- Lines the slot in a robot's tail through which a laser scanner looks out, and carries that scanner.
- Datum: ground under the drive axle, x forward, y left, z up.
- Outer wall: inner face at x −423 and y ±238, corners of 98 mm inner radius. Its slot is open from z 146 to 214. At the tail a notch round the scanner, 136 mm wide at its foot and 116 mm at its top, carries the slot up to z 234. Two slits there, 218.2 mm wide, at z 143.9 to 146 and 233.9 to 236.1, let sheet out through the wall.
- Scanner: 62 mm square, 81 mm high, hangs head down at x −401. Its rear reaches x −434, so it needs shielding from knocks above and below.
- Scanner fixings: M3 from above at (−428.5, ±25) and (−376, ±25); lead rises at (−385, 0).
- Charging socket, 36 × 16 mm, faces rearward at y −209, z 160, mouth at x −356.
- Battery below, top at z 139.
- Bumper rubber ends at x −455.

The scanner stands 9 mm out of the tail, so the sheet that holds it should also protect it. One 2 mm DC01 sheet, folded to a U, gives floor, back wall and roof. Floor and roof both run out through the wall in a shallow bow to x −438, 4 mm past the scanner and still 17 mm inside the bumper.

The floor's top is at z 146, level with the slot's lower edge, and its underside clears the battery by 5 mm. The roof's underside is at z 234. An 81 mm scanner hung there ends 7 mm above the floor.

The back wall stands at x −355, so the socket's mouth comes through its window 1 mm proud. The roof has four 3.4 mm holes for the M3 screws and a 16 mm hole for the lead and its bush.

Laser and two bends make it. Floor and roof follow the outer wall's inside with 0.1 mm to spare, ready to weld. The back wall and the bends end square, up to 1.7 mm short of it, a gap that the weld must fill.

The part in OpenSCAD (millimetres):

```openscad
// Rear liner.

$fn = 96;

SIDES = [-1, 1];  // right, left
SEAM = 0.1;  // root gap of welds
CLEAR = 3.4;  // ISO 273 clearance hole, M3
LENGTH = 850;
WIDTH = 480;
CORNER = 100;
NOSE = LENGTH / 2;
SIDE = WIDTH / 2;
CORNER_X = NOSE - CORNER;  // centres of the corner arcs
CORNER_Y = SIDE - CORNER;
SKIN = 2;
BEND = 2;
INSIDE = SIDE - SKIN - SEAM;  // where welded-in pieces end
SLOT_Z = [146, 214];  // scanner slots
SLOT_WALL = 355;
SLOT_ROOF = 234;
VISOR_HALF = 109;  // guards over and under the rear scanner
VISOR_CHORD = 92;
VISOR_REACH = 13;
INLET_AT = [-209, 160];
INLET = [36, 16, 48];
REAR_SCANNER_X = -401;
REAR_SCANNER_SCREWS = [for (x = [-428.5, -376], s = SIDES) [x, s * 25]];
REAR_SCANNER_PLUG = [REAR_SCANNER_X + 16, 0];
SCANNER_HOLE = 16;
HEIGHT = 295;
eps = 0.01;

// A rectangle between its four edges.
module span(u0, u1, v0, v1, radius = 0) {
    translate([u0 + radius, v0 + radius])
        offset(r = radius)
            square([u1 - u0 - 2 * radius, v1 - v0 - 2 * radius]);
}

// The shell seen from above.
module plan(inset = 0) {
    offset(r = CORNER - inset, $fn = 720)
        square([2 * CORNER_X, 2 * CORNER_Y], center = true);
}

// Guards over and under the scanner.
module visor(back) {
    lip = -NOSE - 1;
    rise = VISOR_REACH - 1;
    radius = (VISOR_CHORD * VISOR_CHORD + rise * rise) / (2 * rise);

    span(lip, back, -VISOR_HALF, VISOR_HALF);
    intersection() {
        translate([radius - NOSE - VISOR_REACH, 0])
            circle(radius, $fn = 1440);
        span(lip - VISOR_REACH, lip + eps, -VISOR_HALF, VISOR_HALF);
    }
}

// Floor, back wall and roof of a scanner slot, folded from one sheet.
module liner() {
    back = SKIN - SLOT_WALL;
    low = SLOT_Z[0] - SKIN;
    high = SLOT_ROOF;
    reach = -NOSE - 2 * VISOR_REACH;
    half = CORNER_Y + sqrt(pow(INSIDE - CORNER_Y, 2) - pow(SLOT_WALL + BEND + 1 - CORNER_X, 2));

    intersection() {
        rotate([90, 0, 0])
            linear_extrude(2 * half, center = true)
                difference() {
                    span(reach, back, low, high + SKIN, BEND + SKIN);
                    span(reach - 10, back - SKIN, low + SKIN, high, BEND);
                }
        linear_extrude(HEIGHT)
            union() {
                plan(SKIN + SEAM);
                visor(back);
            }
    }
}

difference() {
    liner();

    translate([0, 0, SLOT_ROOF - eps])
        linear_extrude(SKIN + 2 * eps) {
            for (p = REAR_SCANNER_SCREWS)
                translate(p) circle(d = CLEAR);
            translate(REAR_SCANNER_PLUG) circle(d = SCANNER_HOLE);  // scanner's plug
        }

    translate([SKIN / 2 - SLOT_WALL, INLET_AT[0], INLET_AT[1]])
        cube([SKIN + 2 * eps, INLET[0] + 0.6, INLET[1] + 0.6], center = true);
}
```
